- Closes the top of a planer between two plastic end caps, ties the caps together and shows the feed direction (+y).
- Datum: bench level under the bed's centre, x across.
- Caps: faces at x ±186.2 at z 416, leaning outward to ±186.5 at z 440, tops at z 440, holes for M4 screws at y −42 and 78, z 427.
- Below it the head rises until its lock lever's arm passes under the front edge at z 414, and a shaft end at (−26, 30) reaches z 423.
- Above the right end a crank sweeps, no lower than z 453.
- It gets leaned on by hand, in a dusty workshop.
- Yearly need: 4,000.

The cover is a shallow pan of 1 mm steel DC01, 372 mm across and 196 mm from front to back, drawn in one piece so that its corners need no welding. Powder coating protects it.

Its rim hangs down to z 416, which leaves 2 mm over the lever's arm. The inside of the roof is at z 439, 16 mm above the highest shaft end. The top is level with the caps.

A flat 1 mm sheet of this size would drum and dent under a hand. A raised frame, 4 mm high, runs round the middle and stiffens it. It stays 9 mm or more below the crank. An arrow raised by 0.7 mm shows the feed direction and can't wear off like a label.

The four 4.5 mm screw holes lie in the end walls. They are pierced after drawing, because drawing would shift them.

The model, in CadQuery:

```python
"""Top cover."""

import math
import cadquery as cq

TOP = 440
TOP_T, TOP_HALF, TOP_LIP, TOP_SCREWS, TOP_SCREW_Z = 1, 186.1, 416, (-42, 78), 427


def tan(degrees):
    return math.tan(math.radians(degrees))


def rect(x0, x1, y0, y1, r, inset):
    """A rounded rectangle, its edges moved inward by inset."""
    return (
        cq.Sketch()
        .push([((x0 + x1) / 2, (y0 + y1) / 2)])
        .rect(x1 - x0 - 2 * inset, y1 - y0 - 2 * inset)
        .reset()
        .vertices()
        .fillet(r - inset)
    )


def arrow(inset):
    """The feed arrow, its edges moved inward by inset."""
    slope = math.atan2(38 - 17, 27)
    stem, base = 15 - inset, 17 + inset
    barb = 27 - inset / math.tan(slope / 2)
    tip = 38 - inset / math.cos(slope)
    points = [(-stem, 3 + inset), (stem, 3 + inset), (stem, base), (barb, base), (0, tip), (-barb, base), (-stem, base)]
    return cq.Sketch().polygon(points + points[:1])


def blend(lower, upper, z, height):
    """Straight walls from the lower section to the upper one."""
    return (
        cq.Workplane("XY", origin=(0, 0, z))
        .placeSketch(lower, upper.moved(cq.Location((0, 0, height))))
        .loft(ruled=True)
    )


def top_body(t, low=TOP_LIP):
    """The form of the top cover's outer face, or with t of its inner face."""
    e = t * tan(22.5)
    body = (
        cq.Workplane("YZ")
        .polyline([
            (-79 + t, low), (-79 + t, 425 - e), (-64 + e, TOP - t),
            (102 - e, TOP - t), (117 - t, 425 - e), (117 - t, low),
        ])
        .close()
        .extrude(TOP_HALF - t, both=True)
        .edges()
        .filter(lambda edge: edge.Center().z > low + 0.1)
        .fillet(4 - t)
    )
    k = t * tan(12.5)
    run = 4 * tan(65)
    raised = blend(rect(-154, 154, -44, 88, 30, k), rect(-154, 154, -44, 88, 30, k + run), TOP - t, 4)
    pocket = blend(rect(-125, 125, -15, 59, 12, run - k), rect(-125, 125, -15, 59, 12, -k), TOP - t, 4)
    feed_arrow = blend(arrow(k), arrow(k + 0.7 * tan(65)), TOP - t, 0.7)
    return body.union(raised).cut(pocket).union(feed_arrow)


screw_holes = (
    cq.Workplane("YZ")
    .pushPoints([(y, TOP_SCREW_Z) for y in TOP_SCREWS])
    .circle(4.5 / 2)
    .extrude(TOP_HALF + 0.5, both=True)
)

cover = top_body(0).cut(top_body(TOP_T)).cut(screw_holes)

result = cover
```
